A small gear motor makes a toy robot dance. This part turns its steady rotation into the to-and-fro swing of an upright acetal rocker.

Heights are from the gearbox face, along the motor shaft:
- Shaft: 3 mm with a flat 1 mm from its axis, ending at 5 mm. A 4 mm boss round it stands 0.7 high.
- Rocker: its axis is parallel to the shaft and 11 mm away. Its fork lies from 6.1 to 9.1 mm, with a radial slot 3.6 to 3.7 mm wide where it is driven.
- The rocker must swing 10° each way.
- Up to 3 mm height, nothing may reach beyond 4.6 mm from the shaft axis.
- Torque is 15 mN·m running at 70 rpm, and 54 stalled.
- It must stay on the shaft without a screw. 100,000 a year.

The swing fixes the throw: 11 × sin 10° = 1.91 mm. With so small a throw, a plain 8.4 mm disc holds both the shaft's bore and the whole foot of the pin, so there is no arm to bend.

I mould it in nylon, which is tough enough for a press fit and runs well on acetal. The D bore is 2.95 mm, 0.05 under the shaft, with a 0.3 lead-in. The disc starts at 0.9 to clear the boss and grips the shaft for 3.8 mm. The bore is blind, so the shaft's end sets the height.

The pin is 3.5 mm across, which leaves 0.1 to 0.2 in the slot, and its chamfered tip rises just past the fork. A stall at mid swing puts 54 / 1.91 = 28 N on it. At mid fork, 1.7 mm above the disc, that bends the pin to about 11 MPa, which leaves room for the higher force of a jam near the ends of the swing.

CAD program (FreeCAD, mm):

```python
"""Crank. Pressed on to the end of its bore. Each turn swings the rocker there and back."""

import math
import FreeCAD as App
import Part
from FreeCAD import Vector

RIB_DRAFT = 0.7
HIP_SWING = 10
LEVER_R = 16
LEVER_THICK = 3
HIP_BALL_X = 16
DANCE_Y = 11
DANCE_SHAFT, DANCE_FLAT, DANCE_SHAFT_LONG = 3, 1, 5
CRANK_D = 8.4
CRANK_Z = (0.9, 5.9)
CRANK_PIN_D = 3.5
CRANK_R = DANCE_Y * math.sin(math.radians(HIP_SWING * LEVER_R / HIP_BALL_X))
PINION_TIGHT = 0.05


def tan(angle):
    return math.tan(math.radians(angle))


def post(x, y, d, tip, root, draft=RIB_DRAFT):
    """A round boss or cored hole of diameter d at its tip, drafted toward its root."""
    length = abs(root - tip)
    return Part.makeCone(d / 2, d / 2 + length * tan(draft), length, Vector(x, y, tip), Vector(0, 0, root - tip))


def turned(profile):
    """A solid of revolution from (radius, height) corners."""
    points = [Vector(r, 0, h) for r, h in profile]
    face = Part.Face(Part.makePolygon(points + points[:1]))
    return face.revolve(Vector(0, 0, 0), Vector(0, 0, 1), 360)


def d_section(d, flat):
    """A shaft's section, with its flat toward -Y."""
    x = math.sqrt((d / 2) ** 2 - flat ** 2)
    left, right = Vector(-x, -flat, 0), Vector(x, -flat, 0)
    arc = Part.Arc(right, Vector(0, d / 2, 0), left).toShape()
    line = Part.LineSegment(left, right).toShape()
    return Part.Face(Part.Wire([arc, line]))


(low, high), r = CRANK_Z, CRANK_PIN_D / 2
crank = post(0, 0, CRANK_D, low, high)
bore = d_section(DANCE_SHAFT - PINION_TIGHT, DANCE_FLAT - PINION_TIGHT / 2).extrude(Vector(0, 0, DANCE_SHAFT_LONG))
crank = crank.cut(bore)

# The mouth of the bore
mouth = [e for e in crank.Edges if abs(e.CenterOfMass.z - low) < 1e-4 and e.Length < math.pi * DANCE_SHAFT]
crank = crank.makeChamfer(0.3, mouth)

pin = turned([(0, -0.5), (r, -0.5), (r, LEVER_THICK), (r - 0.5, LEVER_THICK + 0.5), (0, LEVER_THICK + 0.5)])
pin.translate(Vector(0, CRANK_R, high))
crank = crank.fuse(pin).removeSplitter()

result = crank
Part.show(result)
```
